This part is the body of a 2U cable manager, carrying patch cords across the front of an indoor 19-inch rack; 4,000 are needed a year. From mid-width on the rail face (x forward, z up, mm), M6 screws sit at y ±232.55, z 21.8 and 66.3, through a standard 482.6 wide panel within z -0.4 to 88.5; a hinge leaf of full width rests its underside at z 1.5 from x 66.4 forward, and the open cover hangs below it, near face at x 80.7; two catches at y ±207.5 enter from the front through openings 24 wide with sills at z 77.75, bear at x 85.5 and hold rods that reach z 87. It takes 50 N of cords, or a 50 N hand at one end of the hinge, earths through 11 mm toothed washers under its screws' heads, and admits cords along 75 % of its top and 40 % of its floor and back.

The hand at one end of the hinge settles the steel. It loads the narrow web beside the last floor window, where I estimate 300 MPa, still to be tested, so I choose the S355 class, as cold-rolled HC340LA, in 1.5 mm sheet.

One blank with three bends makes floor, rear wall, top and a 12.5 mm lip. For 4,000 a year it is turret punched and bent on a brake, with no press die to pay for.

The top has four windows 108 mm long, 89 % of the width. Those in the floor are only 64 mm long, which leaves three 71 mm webs to carry the load; the end webs are 7 mm. Two 108 mm windows open the back.

The floor ends at x 80.35, clear of the hanging cover, and gives the hinge leaf a 14 mm lap for spot welds. The catch slots run up through the lip's bend, because the rods stand higher than the top wall's underside. Other cut edges are rounded to R0.3 for cords and hands.

The coat would insulate the duct from its screws. Before coating, a 16 mm heat-proof disc is stuck over each rack slot on the rear wall's front face, and peeled off after the oven, so that the toothed washers bite into bare steel wherever the screw sits in its slot. The screw can slide 2 mm each way and the washer has 0.2 mm of play on it, so its 11 mm sweep 15.4 mm. This takes 16,000 discs a year, and leaves a bare ring 2.5 mm wide round a centred washer, which may tarnish but lies indoors and behind the cover.

CAD program (CadQuery, mm):

```python
"""Duct."""

import cadquery as cq

U = 44.45
WIDTH, HEIGHT = 482.6, 2 * U - 0.8
SLOT_SPAN = 465.1
SLOT_L, SLOT_W = 10, 7  # oval, for M6, 12-24 or 10-32 screws
SHEET = 1.5
BEND_R = 1.5 * SHEET  # the least for the duct's steel
OUTER_R = BEND_R + SHEET
DEPTH = 90  # to the cover's face; 92 over the flare
COVER_X = DEPTH - SHEET
TOP_DEPTH, LIP = 85.5, 12.5
DUCT_CORNER_R = 1.5  # where hands and cords enter
EDGE_R = 0.3  # cut edges are brushed round on both faces, for hands, cords and the coat
WINDOW_L, WINDOW_W, WINDOW_R = 108, 38, 5
WINDOWS, WINDOW_PITCH, WINDOW_X = 4, 120.6, 48
FLOOR_WINDOW_X, END_WEB = 46, 7
FLOOR_WINDOW_L = 64  # the wide webs between them carry the cords and the cover, and relieve the end webs
FLOOR_PITCH = (WIDTH - 2 * END_WEB - FLOOR_WINDOW_L) / (WINDOWS - 1)
REAR_WINDOWS, REAR_PITCH = 2, 165
REAR_H = 44  # centred in the wall
LEAF_T = 1.5
PIN_D, PIN_PLAY = 3.2, 0.1
CURL_R = (PIN_D + PIN_PLAY) / 2
BARREL_R = CURL_R + LEAF_T
AXIS_X = COVER_X - BARREL_R
SWING_ROOM = 5  # for the cover's edge, between the pin and the floor; it leaves a lap of 14 to weld
FLOOR_DEPTH = AXIS_X - SWING_ROOM
MAGNET_D = 8
MAGNET_SPAN = 415
MAGNET_Z = 83
MAGNET_R = MAGNET_D / 2
SEAT_L, SEAT_X = 24, TOP_DEPTH - OUTER_R
GLUE, PLAY = 0.05, 0.2  # round the rod; in the slot, with room for the coat
WALL = 1
TROUGH_R = MAGNET_R + GLUE
HOLDER_H = TROUGH_R + WALL  # below the rod's axis
SILL_Z = MAGNET_Z - HOLDER_H - PLAY
REAR_WALL = cq.Workplane("YZ", origin=(0, 0, HEIGHT / 2))


def across_sheet(edge):
    return abs(edge.Length() - SHEET) < 0.001


def cut_edge(edge):
    """Both rims of every cut through the sheet; only the bend lines run the full width."""
    return not across_sheet(edge) and edge.Length() < WIDTH - 0.001


def window(width, length):
    return cq.Sketch().rect(width, length).vertices().fillet(WINDOW_R)


duct = (
    cq.Workplane("XZ", origin=(0, WIDTH / 2, 0))
    .moveTo(FLOOR_DEPTH, 0)
    .lineTo(OUTER_R, 0)
    .tangentArcPoint((0, OUTER_R), relative=False)
    .lineTo(0, HEIGHT - OUTER_R)
    .tangentArcPoint((OUTER_R, HEIGHT), relative=False)
    .lineTo(TOP_DEPTH - OUTER_R, HEIGHT)
    .tangentArcPoint((TOP_DEPTH, HEIGHT - OUTER_R), relative=False)
    .lineTo(TOP_DEPTH, HEIGHT - LIP)
    .lineTo(TOP_DEPTH - SHEET, HEIGHT - LIP)
    .lineTo(TOP_DEPTH - SHEET, HEIGHT - OUTER_R)
    .tangentArcPoint((TOP_DEPTH - OUTER_R, HEIGHT - SHEET), relative=False)
    .lineTo(OUTER_R, HEIGHT - SHEET)
    .tangentArcPoint((SHEET, HEIGHT - OUTER_R), relative=False)
    .lineTo(SHEET, OUTER_R)
    .tangentArcPoint((OUTER_R, SHEET), relative=False)
    .lineTo(FLOOR_DEPTH, SHEET)
    .close()
    .extrude(WIDTH)
)
duct = duct.edges().filter(across_sheet).fillet(DUCT_CORNER_R)

# Cable windows in top and floor
for x, z, length, pitch in ((WINDOW_X, HEIGHT - SHEET, WINDOW_L, WINDOW_PITCH), (FLOOR_WINDOW_X, 0, FLOOR_WINDOW_L, FLOOR_PITCH)):
    duct = duct.cut(
        cq.Workplane("XY", origin=(x, 0, z))
        .rarray(1, pitch, 1, WINDOWS)
        .placeSketch(window(WINDOW_W, length))
        .extrude(SHEET)
    )

# Rear windows and rack slots; a 16 mm disc over each slot keeps the coat off the wall's front face, for the earthing washer
duct = duct.cut(
    REAR_WALL.rarray(REAR_PITCH, 1, REAR_WINDOWS, 1)
    .placeSketch(window(WINDOW_L, REAR_H))
    .extrude(SHEET)
)
duct = duct.cut(REAR_WALL.rarray(SLOT_SPAN, U, 2, 2).slot2D(SLOT_L, SLOT_W).extrude(SHEET))
duct = duct.edges().filter(cut_edge).fillet(EDGE_R)

# Slots for the magnet holders, through the lip's bend; the catches fill them, so their rims are drawn square
duct = duct.cut(
    cq.Workplane("XY", origin=(SEAT_X + OUTER_R / 2, 0, SILL_Z))
    .rarray(1, MAGNET_SPAN, 1, 2)
    .rect(OUTER_R, SEAT_L)
    .extrude(HEIGHT - SILL_Z)
)

result = duct
```
